An insulated cabinet door is locked by two rods, one at the top and one at the bottom. Each rod enters an eye that stands out from the cabinet's face. Design that eye.

Datum: the cabinet's face, at the eye's mid-plane.

- The face is 1.5 mm sheet with a slot 22.6 wide, reaching 1.8 to one side of the mid-plane and 5.7 to the other. An M5 screw passes through the face 14 from the mid-plane, on the 5.7 side, into a nut that is welded to the back of the eye.
- The locked rod, 8 in diameter, runs nearly square to the eye's mid-plane, 38 in front of the face. It may pass 1 off-centre.
- The rod's tip is a cone, 6 long and 2 across at its end. It must draw the door in by 3.
- A rubber buffer on the door, 20 × 20, stops against the eye's tip 48 in front of the face.
- The eye passes a slot 30 × 8 in the door.
- Pull away from the cabinet: 60 N.
- 3,000 a year.

A bent strip does this with one bend: a plate stands out through the slot, and a foot lies behind the face. The pull draws the foot against the slot's edge, 5.7 mm from the mid-plane, and the screw keeps it from tilting with 60 × 5.7 / 8.3 = 41 N. I use 3 mm stainless 304, 22 mm wide, laser-cut and tumbled, since the rod would rub through a coating.

The window's outer edge does the work. It lies 42.05 mm from the face, which leaves 0.05 mm beside the locked rod. With the door 3 mm out, the tip's far side is at 38 + 3 + 1 = 42 mm, so it just enters, with 0.05 mm to spare, and the cone draws the door home. The window is 13 mm wide, 2.5 mm more than the rod on each side, for its 1 mm offset and the door's setting.

Beyond the window 5.95 mm of metal remain. As a simple beam it sees 60 × 13 / 4 = 195 N·mm on 17.7 mm³, or 11 MPa. The plate ends at 48 mm, where it meets the buffer, and its corners are rounded by 3 mm.

CAD program (FreeCAD, mm):

```python
"""Lock eye."""

import FreeCAD as App
import Part
from FreeCAD import Vector
from math import sqrt

T = 1.5
LUG_W = 22
EYE_T = 3
EYE_L = 48
EYE_SCREW = 14
EYE_FOOT = 23
ROD_D = 8
ROD_Y = -38
EYE_HOLE = (13, 20)


def holes(shape, places, d, depth=200):
    for x, y in places:
        shape = shape.cut(Part.makeCylinder(d / 2, 2 * depth, Vector(x, y, -depth)))
    return shape


def folded(foot, reach, t, width, r):
    """A bracket: its section lies in y and z, its width along x."""
    # r is the inside radius; both arcs of the bend share one centre
    x, y, z = -width / 2, -t / 2 - r, r - T
    k = 1 / sqrt(2)

    def line(a, b):
        return Part.LineSegment(Vector(x, *a), Vector(x, *b)).toShape()

    def bend(radius):
        return Part.Arc(
            Vector(x, y, z - radius),
            Vector(x, y + k * radius, z - k * radius),
            Vector(x, y + radius, z),
        ).toShape()

    section = Part.Wire([
        line((-foot, -T - t), (y, -T - t)),
        bend(r + t),
        line((t / 2, z), (t / 2, reach)),
        line((t / 2, reach), (-t / 2, reach)),
        line((-t / 2, reach), (-t / 2, z)),
        bend(r),
        line((y, -T), (-foot, -T)),
        line((-foot, -T), (-foot, -T - t)),
    ])
    return Part.Face(section).extrude(Vector(width, 0, 0))


def lug(t, reach, foot, screws, d):
    """An angle that stands out through the cabinet's face and is screwed behind it."""
    part = folded(foot, reach, t, LUG_W, 1.4 * t)
    return holes(part, [(0, -b) for b in screws], d)


part = lug(EYE_T, EYE_L, EYE_FOOT, [EYE_SCREW], 5.5)
corners = [
    e for e in part.Edges
    if e.CenterOfMass.z > EYE_L - 0.01 and abs(e.CenterOfMass.x) > LUG_W / 2 - 0.01
]
part = part.makeFillet(3, corners)

width, height = EYE_HOLE
middle = (ROD_D + 0.1 - height) / 2 - ROD_Y
eye = Part.makeBox(width, 2 * EYE_T, height, Vector(-width / 2, -EYE_T, middle - height / 2))
eye = eye.makeFillet(2, [e for e in eye.Edges if e.BoundBox.YLength > EYE_T])
part = part.cut(eye)

result = part
Part.show(result)
```
